Design the seat that carries a steel T rail on top of a 100 mm wide rectangular tube, whose upper corners are rounded to 10 mm. All positions are from the rail's centreline and the seat's middle. The rail's foot is 75 mm wide and its sole must run 12 mm above the tube. Two clips, each 40 mm long, hold the foot down: their M8 bolts stand 49 mm to either side and 24 mm back, reach 9 mm below the sole, and the clips' heels press on the seat out to 63 mm. Two holders for sideways adjusting screws, 24 mm wide, join the seat's side faces 28 mm forward of the middle. A wheel brings up to 1,500 N down through the rail. The yearly need is 900, for a dusty cutting hall.

The rail's height sets the thickness at 12 mm, and that is enough for the bolts: they take 9 mm of thread, just over one diameter, and end 3 mm above the tube. This matters because they stand over the tube's rounded corner, where there is no flat wall to thread into.

A width of 130 mm puts 2 mm of plate beyond the clips' heels and overhangs the tube by 15 mm a side, which leaves a ledge for the weld underneath. The tapped holes open there too, 45 to 53 mm out, so a weld along the whole side would run into their threads. On each side it therefore goes only from 10 mm back of the middle to the front end, 10 mm clear of the hole, and a further weld across the back end, on the tube's flat top, holds the rest. Along the rail, clips and screw holders take up 84 mm, from 44 back to 40 forward; 100 mm holds them with a small margin.

The pad is a plain rectangle, laser cut from S235 plate and welded to the tube. The two M8 holes are drilled in a jig and tapped, so that every clip lands in the same place on the rail.

CAD program (build123d, mm):

```python
"""Rail pad."""

from build123d import *

PAD_W, PAD_L, PAD_T = 130, 100, 12
CLIP_X = 49
CLIP_Y = -24
PLUS_X = Rot(0, 90, 0)
PLUS_Y = Rot(-90, 0, 0)
ON_BASE = (Align.CENTER, Align.CENTER, Align.MIN)
CUT = Mode.SUBTRACT
MIDDLE = [(0, 0)]


def boss(d, start, end, spots=MIDDLE, axis="Z", mode=Mode.ADD):
    """Cylinders along an axis; spots are the other two coordinates, in the order x, y, z."""
    places = [{"X": Pos(start, u, v) * PLUS_X, "Y": Pos(u, start, v) * PLUS_Y, "Z": Pos(u, v, start)}[axis] for u, v in spots]
    with Locations(*places):
        Cylinder(d / 2, end - start, align=ON_BASE, mode=mode)


def holes(d, start, end, spots=MIDDLE, axis="Z"):
    boss(d, start, end, spots, axis, CUT)


with BuildPart() as pad:
    Box(PAD_W, PAD_L, PAD_T, align=ON_BASE)
    holes(8, 0, PAD_T, [(-CLIP_X, CLIP_Y), (CLIP_X, CLIP_Y)])

result = pad.part
```
